A small robot's cast base is open underneath. This part closes it and carries the bracket that holds the cable harness. Datum: the base's vertical axis, with X to the rear.

- The base has a recess 184 mm across and 6 mm deep, measured up from the table.
- At the recess floor there are four bosses with M4 threads on a 170 mm circle, at 45° to X. The button heads of these screws are 2.2 mm high and must stay clear of the table.
- The harness bracket stands on the inner side. Two M3 screws hold it at X = -26, Y = ±5. They come from above, and nothing can hold a nut below.
- The harness pulls with up to 20 N, 34 mm above the plate.
- Dry indoor use, with protection to IP40.
- 1,200 a year.

The recess leaves 6 - 2.2 = 3.8 mm for the plate under the screw heads. I use 3 mm DC01 sheet, so the heads stay 0.8 mm off the table. Three millimetres also gives the M3 bracket screws six pitches of thread, so they need no nuts.

The pull makes 20 x 0.034 = 0.68 N m at the bracket, which is little for a steel disc held at four points.

The disc is 182 mm across, 1 mm clear of the recess all round. Its four 4.5 mm holes let the M4 screws find their bosses. Laser cutting gives outline and holes in one pass and needs no tool at this volume. The two M3 holes are then drilled and tapped. Zinc plating protects the steel, including the side toward the table.

CAD program (FreeCAD, mm):

```python
"""Floor plate."""

import math
import FreeCAD as App
import Part
from FreeCAD import Vector

CLEARANCE = {2: 2.4, 2.5: 2.9, 3: 3.4, 4: 4.5, 5: 5.5, 6: 6.6, 8: 9, 10: 11}
FLOOR = 182
FLOOR_CIRCLE = 170
FLOOR_THICKNESS = 3
RISER_AT = -8
RISER_HOLES = ((-18, -5), (-18, 5))


def hole(d, x, y):
    return Part.makeCylinder(d / 2, FLOOR_THICKNESS + 1, Vector(x, y, -0.5))


cuts = []
for i in range(4):
    angle = math.radians(45 + 90 * i)
    cuts.append(hole(CLEARANCE[4], FLOOR_CIRCLE / 2 * math.cos(angle), FLOOR_CIRCLE / 2 * math.sin(angle)))

# riser screws
for u, v in RISER_HOLES:
    cuts.append(hole(3, RISER_AT + u, v))

piece = Part.makeCylinder(FLOOR / 2, FLOOR_THICKNESS)
result = piece.cut(cuts)
Part.show(result)
```
